- Datum: the centre of the opening's wrist end on the forearm casting's flat side; y is negative toward the elbow.
- The piece closes that side of a robot's forearm. The same cover must fit both sides: 1,000 a year.
- Opening: two half circles of 31.5 mm radius, 159 mm apart, with straight sides.
- M3 threads at (0, 32.5), (±32.5, −44) and (±32.5, −152), each in a lug of 4.5 mm radius that reaches into the opening.
- On one side, a belt drive stands 8 mm above the seat, with pulleys at y = −4 and y = −124, up to 26 mm across. On the other, a moving coil of cable round y = −4 also stands 8 mm high. A plug bracket on the coil's side, 52 mm across and 12 mm long, is centred at y = −105 and stands 7 mm high with its cable tie.
- Beyond y = −140 nothing stands above the seat.
- A foam gasket, 1.5 mm thick, must be squeezed to 1 mm.
- The forearm works close to machines, so every millimetre of width counts.

Width is what this cover must save. The belt and the cable coil stand 8 mm high. With a 1 mm gasket gap and a 2.5 mm wall, a height of 11 mm leaves 1 + 11 − 2.5 − 8 = 1.5 mm over them. That is enough for the pulleys, which stay at one height. Whether the moving coil rubs has to be tested.

The second pulley ends at y = −137. From y = −146 on, nothing needs the height, and the top slopes down from 11 to 3 mm at the elbow end.

The outline has 37.5 mm ends and symmetrical sides, so one mould makes the covers for both sides. That suits 1,000 a year in white ABS. The sides taper by 6° for release.

The M3 heads lie in pockets on 3 mm of plastic, and the pockets open at the rim. Beneath each, a foot 1 mm long rests on the casting, so the screws pull against metal and the foam is only squeezed by a third.

CAD program (build123d, mm):

```python
"""Forearm cover. z = 0 is its rim, 1 mm above the brief's datum on the casting; z points away from the casting."""

import functools
import math
from typing import NamedTuple
from build123d import *

COVER_WALL = 2.5
GASKET_GAP = 1
FEED_POST = 2.8                         # the covers are gated from inside
CLEAR = {3: 3.4, 4: 4.5, 5: 5.5, 6: 6.6, 8: 9, 10: 11}
HEAD = {3: 5.5, 4: 7, 5: 8.5, 6: 10, 8: 13}     # ISO 4762
COVER_KEY = 2.5
HATCH = (70, 90)
HATCH_HIGH = 7
HATCH_SCREWS = (56, 78)
BREATHER, BREATHERS = 3.2, [(-11, 38), (11, 38)]
SHOULDER_COVER = (54, 31, 70)                           # top radius, bottom radius, centres
SHOULDER_COVER_HIGH, SHOULDER_COVER_TILT = 12, 5
SHOULDER_COVER_SCREWS = [(0, 47.5, 90), (-45, 15, 162), (45, 15, 18), (-31, -52, 199), (31, -52, -19)]  # x, y, way out
FORK_TOP = 6
LOBE = -140
UPPER_COVER, UPPER_COVER_HIGH = (52.5, 52.5, FORK_TOP - LOBE), 12
UPPER_COVER_SCREWS = [(0, 47, 90), (-47, -21, 180), (47, -21, 0), (-47, -124, 180), (47, -124, 0), (0, -193, 270)]
ELBOW_COVER = (94, 106, 32)
ELBOW_COVER_HIGH = 21
ELBOW_COVER_SCREWS = [(34, 40, 45), (-34, 40, 135), (-34, -40, 225), (34, -40, 315)]
FORE_COVER, FORE_COVER_HIGH, FORE_RAMP = (37.5, 37.5, 159), 11, (-146, 3)
FORE_COVER_SCREWS = [(0, 32.5, 90), (-32.5, -44, 180), (32.5, -44, 0), (-32.5, -152, 180), (32.5, -152, 0)]


def corners(size):
    return [(sx * size[0] / 2, sy * size[1] / 2) for sx, sy in ((1, 1), (-1, 1), (-1, -1), (1, -1))]


def block(x, y, z):
    return Solid.make_box(x[1] - x[0], y[1] - y[0], z[1] - z[0], Plane((x[0], y[0], z[0])))


def prism(sketch, plane, start, end, taper=0):
    """A sketch on a plane, extruded between two heights above it."""
    with BuildPart() as p:
        extrude(plane.offset(start) * sketch, end - start, dir=plane.z_dir, taper=taper)
    return p.part


def rounded(width, height, corner):
    with BuildSketch() as s:
        RectangleRounded(width, height, corner)
    return s.sketch


def tabs(points, radius, length=20):
    """Bosses that run from (x, y, angle) out to the wall."""
    with BuildSketch() as s:
        for x, y, angle in points:
            with Locations(Pos(x, y) * Rot(0, 0, angle) * Pos(length / 2, 0)):
                SlotCenterToCenter(length, 2 * radius)
    return s.sketch


def disc(d):
    with BuildSketch() as s:
        Circle(d / 2)
    return s.sketch


def teardrop(size, inset=0.0):
    """Two circles, the second below the first, and their tangents."""
    top, bottom, centres = size[0] - inset, size[1] - inset, size[2]
    sin = (top - bottom) / centres
    cos = math.sqrt(1 - sin * sin)
    a, b = (top * cos, -top * sin), (bottom * cos, -centres - bottom * sin)
    with BuildSketch() as s:
        with BuildLine():
            ThreePointArc(a, (0, top), (-a[0], a[1]))
            Line((-a[0], a[1]), (-b[0], b[1]))
            ThreePointArc((-b[0], b[1]), (0, -centres - bottom), b)
            Line(b, a)
        make_face()
    return s.sketch


class Cover(NamedTuple):
    outline: object     # inset -> sketch
    high: float
    edge: float
    taper: float
    screws: list
    thread: int
    seat: float
    post: tuple
    tilt: float = 0
    ramp: tuple = ()
    breathers: tuple = ()
    feet: float = GASKET_GAP


COVERS = {
    "shoulder": Cover(functools.partial(teardrop, SHOULDER_COVER), SHOULDER_COVER_HIGH, 6, 9, SHOULDER_COVER_SCREWS, 4, 3.5, (43, -14), SHOULDER_COVER_TILT),
    "upper": Cover(functools.partial(teardrop, UPPER_COVER), UPPER_COVER_HIGH, 6, 6, UPPER_COVER_SCREWS, 4, 3.5, (41, -73)),
    "fore": Cover(functools.partial(teardrop, FORE_COVER), FORE_COVER_HIGH, 6, 6, FORE_COVER_SCREWS, 3, 3, (27, -95), ramp=FORE_RAMP),
    "elbow": Cover(lambda i=0: rounded(*(v - k * i for v, k in zip(ELBOW_COVER, (2, 2, 1)))), ELBOW_COVER_HIGH, 12, 8, ELBOW_COVER_SCREWS, 4, 3.5, (32, 0)),
    "battery": Cover(lambda i=0: rounded(HATCH[0] - 2 * i, HATCH[1] - 2 * i, 6 - i), HATCH_HIGH, 3, 3,
                     [(x, y, 90 - math.copysign(90, x)) for x, y in corners(HATCH_SCREWS)], 3, 3, (0, -36), breathers=BREATHERS, feet=0),
}


@functools.cache
def pillow(name, inset=0.0):
    """A cover's outer shape, or with inset the room inside it."""
    c = COVERS[name]
    sunk = (5 if c.tilt else 0) + (1 if inset else 0)
    outline = c.outline(inset - (sunk - 1) * math.tan(math.radians(c.taper)) * bool(c.tilt))
    with BuildPart() as p:
        extrude(Plane.XY.offset(-sunk) * outline, c.high - inset + sunk, taper=c.taper)
        fillet(p.faces().sort_by(Axis.Z)[-1].edges(), c.edge - inset)
    solid = p.part.rotate(Axis.X, c.tilt)
    if c.ramp:
        start, low = c.ramp
        tail = -FORE_COVER[2] - FORE_COVER[1]
        solid = solid.split(Plane((0, start, c.high - inset), z_dir=(0, low - c.high, start - tail)), Keep.BOTTOM)
    return solid & block((-99, 99), (-299, 99), (-1 if inset else 0, 40))


def cover_pockets(name):
    """The screw pockets, screw holes and breathers."""
    c = COVERS[name]
    pockets = prism(tabs(c.screws, HEAD[c.thread] / 2 + 0.6), Plane.XY, c.seat, c.high + 8, -2)
    holes = [Solid.make_cone(CLEAR[c.thread] / 2, CLEAR[c.thread] / 2 + 0.1, c.feet + c.seat + 0.5, Plane((x, y, -c.feet))) for x, y, _ in c.screws]
    return [pockets, *holes, *[Solid.make_cone(BREATHER / 2, BREATHER / 2 + 0.1, COVER_WALL + 0.5, Plane((*q, c.high - COVER_WALL))) for q in c.breathers]]


def cover_room(name):
    c = COVERS[name]
    bosses = prism(tabs(c.screws, HEAD[c.thread] / 2 + 2.4), Plane.XY, -1.5, c.high + 8, -2)
    return pillow(name, COVER_WALL) - bosses - prism(Pos(c.post) * disc(FEED_POST), Plane.XY, -1.5, c.high + 8, -0.7)


def cover_feet(name):
    """Under each screw the cover stands on the casting, so that no screw clamps through foam; the feed post ends level with them, or is the cover's key."""
    c = COVERS[name]
    post = Pos(c.post) * disc(FEED_POST + 0.03)
    feet = tabs(c.screws, CLEAR[c.thread] / 2 + 1, 1.2) + post if c.feet else post
    return prism(feet, Plane.XY, 0, -(c.feet or COVER_KEY), 1).solids()


name = "fore"

with BuildPart() as p:
    add(pillow(name))
    add(cover_room(name), mode=Mode.SUBTRACT)
    for foot in cover_feet(name):
        add(foot)
    for tool in cover_pockets(name):
        add(tool, mode=Mode.SUBTRACT)

result = p.part
```
